- Holds and guides the adjusting needle of an air cushion, and keeps it from being unscrewed right out.
- Datum: the spot face on the cylinder cover, 12.5 mm across; plus is outward.
- Cover: M7 × 0.5 thread to −8.8 mm. An O-ring, 7.5 × 1 mm, lies in a recess 9.4 mm across and 0.75 mm deep.
- Needle: M4 × 0.5 thread, with a 4.5 mm collar 2.8 mm long that carries an O-ring for a 4.6 mm bore. The collar's top moves from −3.4 mm (shut) to −1.4 mm (open).
- A lock nut on the needle tightens against the outer end.
- Trapped air reaches an estimated 2 MPa.
- No copper-based metal. 12,000 a year, two per cylinder.

Brass is barred, so this is free-cutting steel, turned and nickel plated. Bore and threads are cut in one chucking, so the needle runs true to its seat.

The 4.6 mm guide bore ends at −1.4 mm, where the M4 thread starts. The collar cannot pass that step, which makes it the open stop. At 2 MPa the air pushes the needle out with only 2 × π/4 × 4.6² = 33 N, against at least 4.3 mm of engaged thread.

The shank is 8 mm long, so the collar's O-ring stays in the guide over its whole travel. A 6.3 mm neck under the head gives the M7 thread its run-out.

The head is a hexagon 11 mm across flats and 4 mm high. Its full corners would measure 12.7 mm and foul the spot face, so they are turned to 12 mm. It covers the recess and squeezes the O-ring by a quarter.

The model, in CadQuery:

```python
"""Needle retainer."""

import math

import cadquery as cq

LEAD = 0.3
VALVE_D = 7
HEX_AF, HEX_D, HEX_L = 11, 12, 4
SHANK_L, SHANK_NECK_D, SHANK_NECK_L = 8, 6.3, 0.9
GUIDE_D, GUIDE_THREAD = 4.6, 5.4
NEEDLE_D = 4


def half_section(points):
    """Half of a round piece's section, from (diameter, z) corners."""
    return cq.Workplane("XZ").polyline([(d / 2, z) for d, z in points]).close()


stop, crown = HEX_L - GUIDE_THREAD, (HEX_D - HEX_AF) / 2
hexagon = (
    cq.Workplane("XY", origin=(0, 0, -SHANK_L))
    .polygon(6, HEX_AF / math.cos(math.pi / 6))
    .extrude(SHANK_L + HEX_L)
)
retainer = (
    half_section([
        (GUIDE_D + LEAD, -SHANK_L), (VALVE_D - 2 * LEAD, -SHANK_L), (VALVE_D, LEAD - SHANK_L), (VALVE_D, -SHANK_NECK_L),
        (SHANK_NECK_D, -SHANK_NECK_L), (SHANK_NECK_D, 0), (HEX_D, 0), (HEX_D, HEX_L - crown), (HEX_AF, HEX_L),
        (NEEDLE_D, HEX_L), (NEEDLE_D, stop), (GUIDE_D, stop), (GUIDE_D, LEAD - SHANK_L),
    ])
    .revolve(360, (0, 0), (0, 1))
    .intersect(hexagon)
)

result = retainer
```
